Four small motors in a floor robot, two for its wheels and two for its side brushes, should share one pinion. That makes 200,000 a year.

- Shaft: 2.0 mm, knurled; at least 3.8 mm of it stands free inside the gearbox.
- Wheel drive: meshes with a 52-tooth PA6 gear at 16.0 mm centres.
- Brush drive: meshes with a 42-tooth acetal gear at 13.5 mm centres.
- Both gears: module 0.5, 20° pressure angle, profile shift −0.3, face 3.0 mm wide, starting 0.5 to 0.6 mm from the gearbox wall.
- Torque up to 10 mN m; speed up to 6,900 rpm.
- It must run quietly with little or no grease.

Both centre distances ask for 12 teeth: 2 × 16 / 0.5 − 52, and 2 × 13.5 / 0.5 − 42. So one pinion does serve all four motors.

Twelve teeth would be undercut at 20°. A profile shift of +0.3 thickens their roots and matches the gears' −0.3; the tips are shortened a little.

Acetal runs with low friction on the wheel drive's PA6 gear. But the brush drive's gear is acetal too, and plain acetal on acetal squeaks and wears when it runs almost dry, so a plain acetal pinion would miss the need for quiet there. The pinion is therefore moulded in an acetal grade with about 20% PTFE, which suits both gears. At 10 mN m the tooth force is 10 / 3 = 3.3 N. On a 3 mm face that is about 7 MPa, which is light, although the PTFE lowers the acetal's strength to about 50 MPa.

The pinion is 3.5 mm long, so it covers the 3 mm faces with some margin and still fits on the free shaft. Its bore is 1.98 mm, a press fit on the knurl. About 1.5 mm of material remains between bore and tooth roots to hold that press.

The part in CadQuery (millimetres):

```python
"""Motor pinion, moulded in acetal with about 20% PTFE, as one of its two gears is plain acetal."""

import math
import cadquery as cq


def polar(r, angle):
    return (r * math.cos(math.radians(angle)), r * math.sin(math.radians(angle)))


PIN_PRESS = 1.98
WHEEL_STAGES = [(0.5, 12, 52), (0.6, 13, 52), (0.8, 13, 46)]  # module, pinion, wheel: 61 to 1


def teeth(module, count, shift):
    """Involute teeth of 20 degrees with 0.06 of backlash each; one tooth points along +x. Pinions have their tips shortened."""
    pitch, pressure = module * count / 2, math.radians(20)
    base, root, tip = pitch * math.cos(pressure), pitch + module * (shift - 1.25), pitch + module * (shift + 0.9)
    involute = lambda r: math.tan(a := math.acos(base / r)) - a
    half = lambda r: math.degrees((module * (math.pi / 2 + 2 * shift * math.tan(pressure)) - 0.06) / (2 * pitch) + involute(pitch) - involute(r))
    mid = (base + tip) / 2
    outline = cq.Workplane("XY").moveTo(*polar(root, -half(base)))
    for middle in (360 * k / count for k in range(count)):
        outline = (
            outline.lineTo(*polar(base, middle - half(base)))
            .threePointArc(polar(mid, middle - half(mid)), polar(tip, middle - half(tip)))
            .lineTo(*polar(tip, middle + half(tip)))
            .threePointArc(polar(mid, middle + half(mid)), polar(base, middle + half(base)))
            .lineTo(*polar(root, middle + half(base)))
            .lineTo(*polar(root, middle + 360 / count - half(base)))
        )
    return outline.close()


module, count, _ = WHEEL_STAGES[0]
pinion = (
    teeth(module, count, 0.3)
    .extrude(3.5)
    .faces(">Z")
    .workplane(origin=(0, 0, 0))
    .hole(PIN_PRESS)
)

result = pinion
```
